Each front lift motor of a drone stands on a round boom with its speed controller below. We need the right half of the cover round this group; 200 a year.

Datum is where the motor's axis crosses the boom's: x forward, y left, z up, in mm. The boom is 36 in diameter and ends at x 58. Behind, a landing leg begins at x -272. The motor stands on a plate of 117 x 61; its fixed base is 66 in diameter from z 26; its spinning bell, 92 in diameter, starts at z 34.5. The controller is 86 long and 52 wide, reaches down to z -37 and needs air. Two pillars with M3 threads end at y -43, z 0, x ±50.

The halves meet on the boom's middle plane. They must come off sideways with the motor in place, and shed rain and rotor wash at 115 km/h. Motor vibration must not crack them.

A smooth half shell that comes off sideways is a natural thermoformed part, and the form is cheap for 200 a year. I use PC-ABS with a 1.2 mm wall, for its toughness under vibration. Top and bottom lean in by 1.5°, so the sheet leaves the form.

The shell runs from a cuff on the boom at x -270 to a rounded nose at x 113, which covers the boom's open end. It is 47.5 mm wide at most from the seam. Under the bell its top stays near z 33, about 1.5 mm clear. Its floor at z -48 leaves about 10 mm of air under the controller.

Openings are routed across the seam, so each half has half of them: a 70 mm circle round the motor's base, and two 30 x 14 mm vents below.

At each pillar a 9 mm dimple gives the screw a flat seat. The hole is 3.4 mm, and a rubber washer under the head seals it and spreads the screw's force. The sheet itself sits on the bare pillar and shakes with it, so only its toughness guards against cracks. A long run on the motor must still prove that, above all at the cuff, which stands free 220 mm behind the rear screw.

CAD program (FreeCAD, mm):

```python
"""Front fairing right."""

import math
import FreeCAD as App
import Part
from FreeCAD import Vector

BOND = 0.1
DRAFT = 1.5
COLLAR = (56, 44, 12)
COLLAR_PITCH = 100
MOTOR_BASE = (66, 8.5)
FAIRING_WALL, FAIRING_NOSE, FAIRING_RUN = 1.2, 44, 50  # the last is trimmed off each cuff
FAIRING_POST = (15, 5)
FAIRING_DIMPLE = 9
FAIRING_VENT, FAIRING_VENT_X = (30, 14), (-20, 20)  # under the controller
FAIRING = [(-270, 20, -20, 20, 2), (-258, 21, -21, 22.4, 2), (-244, 24, -24, 30, 2.2), (-216, 31, -30, 42, 2.5), (-150, 42, -40, 44, 2.9), (-90, 46, -46, 39, 3.4),
           (-45, 47.5, -48, 33, 4), (10, 47.5, -48, 32, 4), (56, 46, -45, 32, 3.9), (113, 42, -42, 30, 3)]


def spline(points, start, end):
    """A cubic spline through the points at parameters 0, 1, 2..., with these derivatives at its ends."""
    count = len(points) - 2
    second, last_but_one = points[0] + start * (1 / 3), points[-1] - end * (1 / 3)
    low = [1 / 4] + [1 / 6] * (count - 1)
    mid = [7 / 12] + [2 / 3] * (count - 2) + [7 / 12]
    high = low[::-1]
    inner = points[1:-1]
    inner[0] = inner[0] - second * low[0]
    inner[-1] = inner[-1] - last_but_one * high[-1]
    for k in range(1, count):
        f = low[k] / mid[k - 1]
        mid[k] -= f * high[k - 1]
        inner[k] = inner[k] - inner[k - 1] * f
    inner[-1] = inner[-1] * (1 / mid[-1])
    for k in range(count - 2, -1, -1):
        inner[k] = (inner[k] - inner[k + 1] * high[k]) * (1 / mid[k])
    poles = [points[0], second, *inner, last_but_one, points[-1]]
    curve = Part.BSplineCurve()
    curve.buildFromPolesMultsKnots(poles, [4] + [1] * count + [4], [float(k) for k in range(count + 2)], False, 3)
    return curve


def arch(x, fine, ways, steps=16):
    """A spline across X at x, at even steps along these points (y, z), leaving and arriving in the two directions given."""
    run = [0]
    for a, b in zip(fine, fine[1:]):
        run.append(run[-1] + math.dist(a, b))
    points, i = [Vector(x, *fine[0])], 0
    for k in range(1, steps):
        s = run[-1] * k / steps
        while run[i + 1] <= s:
            i += 1
        t = (s - run[i]) / (run[i + 1] - run[i])
        points.append(Vector(x, *(a + (b - a) * t for a, b in zip(fine[i], fine[i + 1]))))
    points.append(Vector(x, *fine[-1]))
    start, end = [Vector(0, *w).normalize() * (run[-1] / steps) for w in ways]
    return spline(points, start, end).toShape()


def superellipse(n):
    """Half a unit superellipse, from (1, 0) over (0, 1) to (-1, 0)."""
    turns = [k * math.pi / 400 for k in range(1, 400)]
    return [(1, 0), *((math.copysign(abs(math.cos(t)) ** (2 / n), math.cos(t)), math.sin(t) ** (2 / n)) for t in turns), (-1, 0)]


def flank(x, y0, y1, z0, z1, n):
    """The left half of a section; top and bottom lean in toward its side."""
    lean = math.tan(math.radians(DRAFT)) * y1
    edge = arch(x, [(y1 * r, c * ((z1 if c > 0 else -z0) - lean * r)) for c, r in superellipse(n)], [(y1, -lean), (-y1, -lean)])
    return Part.Wire([edge, Part.LineSegment(Vector(x, 0, z0), Vector(x, 0, z1)).toShape()])


def even(rows, count):
    """Rows at even steps, on curves that pass through the given ones and never overshoot them."""
    steps = [math.hypot(b[0] - a[0], max(abs(v - u) for u, v in zip(a[1:5], b[1:5]))) for a, b in zip(rows, rows[1:])]
    rates = [[(v - u) / h for u, v in zip(a, b)] for a, b, h in zip(rows, rows[1:], steps)]
    slopes = [rates[0], *([2 * p * q / (p + q) if p * q > 0 else 0 for p, q in zip(a, b)] for a, b in zip(rates, rates[1:])), rates[-1]]
    out = []
    for i in range(count):
        s, k = i * sum(steps) / (count - 1), 0
        while k < len(steps) - 1 and s > steps[k]:
            s, k = s - steps[k], k + 1
        t, h = s / steps[k], steps[k]
        out.append([(1 + 2 * t) * (1 - t) ** 2 * a + t * (1 - t) ** 2 * h * p + t * t * (3 - 2 * t) * b + t * t * (t - 1) * h * q
                    for a, b, p, q in zip(rows[k], rows[k + 1], slopes[k], slopes[k + 1])])
    return out


def laid(rows, wall, dome, count):
    """The rows of a body at even steps, its far end closed by a dome of that depth; with wall, those of the room inside."""
    x, y0, y1, z0, z1, n = rows[-1]
    rows = rows[:-1] + [(x - dome * (1 - math.sqrt(1 - f * f)), y0 * f, y1 * f, z0 * f, z1 * f, n) for f in (0.97, 0.87, 0.7, 0.5, 0.3, 0.12)]
    rows = even(rows, count)
    near = [(rows[max(k - 1, 0)], rows[min(k + 1, count - 1)]) for k in range(count)]
    rates = [[(b[i] - a[i]) / (b[0] - a[0]) for i in range(5)] for a, b in near]
    steep = [min(abs(q[2]), abs(q[4])) if q[2] < 0 else 0 for q in rates]
    back = [s / math.hypot(1, s) for s in steep]
    return [[r[0] - wall * b, *(r[i] + (1 if i % 2 else -1) * wall * (math.hypot(1, q[i]) - b * abs(q[i])) for i in range(1, 5)), r[5]] for r, q, b in zip(rows, rates, back)]


def centred(rows):
    return [(x, -half, half, z0, z1, n) for x, half, z0, z1, n in rows]


FAIRING_SEAT = COLLAR[0] / 2 + FAIRING_POST[0] + FAIRING_WALL


def fairing_screws(y):
    return [Vector(s * COLLAR_PITCH / 2, y, 0) for s in (-1, 1)]


def fairing_body(wall=0):
    """The left half of a motor fairing, its cuffs run on along the boom, with a dimple for each screw; with wall, the room inside."""
    rows, r = centred(FAIRING), FAIRING_DIMPLE / 2 + 0.4 * wall
    aft = (rows[0][0] - FAIRING_RUN, *rows[0][1:])
    sections = [flank(*row) for row in laid([aft, *rows], wall, FAIRING_NOSE, 44)]
    half = Part.makeLoft(sections, True, False, False, 8)
    for at in fairing_screws(FAIRING_SEAT - wall):
        half = half.cut(Part.makeCone(r, r + 8, 8, at, Vector(0, 1, 0)))
    return half


def fairing_blank():
    """As formed and trimmed; its cuffs close round the boom."""
    x0, x1 = FAIRING[0][0], FAIRING[-1][0] + 1
    slab = Part.makeBox(x1 - x0, 100 - BOND, 200, Vector(x0, BOND, -100))
    return fairing_body().common(slab).cut(fairing_body(FAIRING_WALL))


def slot(x, length, width):
    """A slot along X in the seam, centred at x."""
    r = width / 2
    a, b = x - length / 2 + r, x + length / 2 - r
    return Part.Face(Part.Wire([
        Part.LineSegment(Vector(a, -r, 0), Vector(b, -r, 0)).toShape(),
        Part.Arc(Vector(b, -r, 0), Vector(b + r, 0, 0), Vector(b, r, 0)).toShape(),
        Part.LineSegment(Vector(b, r, 0), Vector(a, r, 0)).toShape(),
        Part.Arc(Vector(a, r, 0), Vector(a - r, 0, 0), Vector(a, -r, 0)).toShape(),
    ]))


def fairing_openings():
    """For the motor on top, and for the controller's air below."""
    motor = Part.makeCylinder(MOTOR_BASE[0] / 2 + 2, 60)
    return [motor, *(slot(x, *FAIRING_VENT).extrude(Vector(0, 0, -60)) for x in FAIRING_VENT_X)]


def fairing_half():
    """With its openings and screw holes; it is screwed to the two pillars."""
    half = fairing_blank()
    for opening in fairing_openings():
        half = half.cut(opening)
    for at in fairing_screws(FAIRING_SEAT - 5):
        half = half.cut(Part.makeCylinder(3.4 / 2, 6.5, at, Vector(0, 1, 0)))
    return half


def make_front_fairing_right():
    return fairing_half().mirror(Vector(0, 0, 0), Vector(0, 1, 0))


result = make_front_fairing_right()
Part.show(result)
```
